When our pool-floor robot is lifted out, its water leaves through a drain in the tray floor, and the dirt has to stay behind. We need the piece that holds a filter mesh over that drain. Take the drain's centre and the floor's upper face as the datum. The drain is a row of five openings along x, each 19.6 × 32 mm, at 22.6 mm pitch. A kerb 2 mm high surrounds it, 120.4 × 42.4 mm inside at its foot with 3 mm corners. The mesh is woven polyester, 119 × 41 mm and 0.5 thick, and lies flat on the floor. A frame that is fitted afterwards passes overhead with its lower face at z = 11.2; it crosses y = 0 between 11 and 19 mm on either side of the centre. The robot comes up with water as much as 120 mm deep over the drain, so a clogged mesh is pressed down with about 6 N. Chlorinated water, 60,000 a year.

The mesh must lie flat, stay open over the drain and not lift. I mould an ABS frame straight onto it, 120 × 42 × 2 mm, which drops into the kerb with 0.2 mm to spare at its foot. Ten windows of 19.6 × 14 mm stand over the five openings. Their cross bars, 3 mm wide, fall on the floor's own bars, and a 4 mm bar along the middle cuts the mesh's free span from 19.6 to 14 mm.

On that bar stands a spine 1.8 mm thick. It rises 10.7 mm, which with the 0.5 mm mesh just reaches the frame overhead at 11.2, so the frame holds the screen down and it needs no screws. The spine is full height only over its middle 48 mm, where the frame crosses, and slopes to 3 mm near the ends. It also stiffens the screen lengthwise, so that the ends stay down though only the middle is held. The 6 N of water passes straight into the tray floor and its bars, on which the screen lies. All faces draw straight, so two plates make it.

The part in CadQuery (millimetres):

```python
"""Drain screen. Moulded onto its mesh.

The origin is over the drain's centre, on the frame's underside: z = 0 lies one mesh thickness, 0.5 mm, above the tray floor's upper face.
The constants that end in _Z are heights above the pool's floor.
"""

import math
import cadquery as cq

WALL = 3  # tray and cover
DRAFT = 1
SUMP_Z = 10
MOUTH_Z = 20
FLAP_FRAME_Z = MOUTH_Z + 4.2
DRAIN, DRAIN_CELLS, DRAIN_BAR, DRAIN_BORDER = (110, 32), 5, 3, 5
FILTER_T = 2
MESH_T = 0.5


def lean(height, draft=DRAFT):
    return abs(height) * math.tan(math.radians(draft))


def oblong(w, h, r, inset=0):
    """A rounded rectangle; inset moves every side inward."""
    return cq.Sketch().rect(w - 2 * inset, h - 2 * inset).vertices().fillet(r - inset)


def prism(bottom, top, height):
    """The drafted solid between two sections."""
    return (
        cq.Workplane("XY")
        .placeSketch(bottom, top.moved(cq.Location(cq.Vector(0, 0, height))))
        .loft(ruled=True)
    )


DRAIN_PITCH = (DRAIN[0] + DRAIN_BAR) / DRAIN_CELLS
SCREEN = (DRAIN[0] + 2 * DRAIN_BORDER, DRAIN[1] + 2 * DRAIN_BORDER)
SCREEN_Z = SUMP_Z + WALL + MESH_T

high, half = FLAP_FRAME_Z - SCREEN_Z, DRAIN[0] / 2
foot, crest = 0.9, 0.9 - lean(high - 1)
spine = (
    cq.Workplane("YZ")
    .polyline([(-foot, 1), (foot, 1), (crest, high), (-crest, high)])
    .close()
    .extrude(half, both=True)
)
side = (
    cq.Workplane("XZ")
    .polyline([
        (half - 1, 0), (half - 2, FILTER_T + 1), (24, high),
        (-24, high), (2 - half, FILTER_T + 1), (1 - half, 0),
    ])
    .close()
    .extrude(2, both=True)
)
spine = spine.intersect(side)

# the windows narrow downward
cell = (DRAIN_PITCH - DRAIN_BAR, DRAIN[1] / 2 - 2, 2)
window = prism(oblong(*cell, inset=lean(FILTER_T)), oblong(*cell), FILTER_T).val()
windows = (
    cq.Workplane("XY")
    .rarray(DRAIN_PITCH, DRAIN[1] / 2 + 2, DRAIN_CELLS, 2)
    .eachpoint(lambda loc: window.moved(loc))
)

screen = (
    prism(oblong(*SCREEN, 3), oblong(*SCREEN, 3, inset=lean(FILTER_T)), FILTER_T)
    .cut(windows)
    .union(spine)
)

result = screen
```
